Design the removable floor on which cases stand in a hotel luggage robot. It also closes the bay with battery and electronics. Datum: the middle of its opening.

- The opening in the surrounding plastic cover is 460 mm wide and 516 long, with 10 mm corner radii.
- Six M6 nuts are set in the steel frame at x = ±203 and y = -240, -12 and 238. Their heads stand 1.5 mm above the frame and carry the floor.
- The frame's top has windows 380 mm wide; the longest is 180.
- A strip of closed-cell foam, 18 mm wide along the sides, is glued under the floor's edge and presses on the frame. In time it sticks.
- A rubber mat is glued on top.
- Load: 50 kg of luggage, often a case on four small wheels.
- A caretaker lifts it out for the battery, without prising against the plastic.
- Wet cases; 30 a year.

A flat plate is enough, as the frame lies only 1.5 mm below and stops any deeper sag. From then on the plate spans just the windows. One wheel of a 50 kg case presses with about 125 N. In the middle of the 180 mm window, carried by a strip 60 mm wide, that is 5,600 N mm over 90 mm³, or 62 MPa. So 3 mm of DC01 steel will do. It weighs 5.5 kg, which one person lifts out.

The plate measures 456 x 512 mm with 8 mm corners, 2 mm short of the opening all round. Six 6.6 mm holes match the nuts.

The stuck foam gets its own answer: a seventh hole near one side, tapped M6. The caretaker turns one of the deck's own screws into it, the screw passes a 6.6 mm hole in the foam and pushes on the frame, and the edge rises. No lever touches the plastic.

Laser cutting and tapping are the only operations before powder coating. A plug keeps the powder out of the thread, where it would jam the screw.

The model, in CadQuery:

```python
"""Deck. The opening's middle lies at y = 12, the plate's underside at z = 0."""

import cadquery as cq

DECK_T = 3
DECK_W = 456
DECK_Y0 = -244
DECK_Y1 = 268
DECK_R = 8
DECK_SCREWS = [(x, y) for x in (-203, 203) for y in (-228, 0, 250)]
DECK_JACK = (219, -114)  # a deck screw turned in here raises the edge
CLEARANCE = {3: 3.4, 4: 4.5, 5: 5.5, 6: 6.6, 8: 9}

deck = (
    cq.Workplane("XY")
    .center(0, (DECK_Y0 + DECK_Y1) / 2)
    .rect(DECK_W, DECK_Y1 - DECK_Y0)
    .extrude(DECK_T)
    .edges("|Z")
    .fillet(DECK_R)
)
deck = deck.cut(
    cq.Workplane("XY")
    .pushPoints(DECK_SCREWS)
    .circle(CLEARANCE[6] / 2)
    .extrude(DECK_T)
)
deck = deck.cut(
    cq.Workplane("XY").pushPoints([DECK_JACK]).circle(3).extrude(DECK_T)  # M6
)

result = deck
```
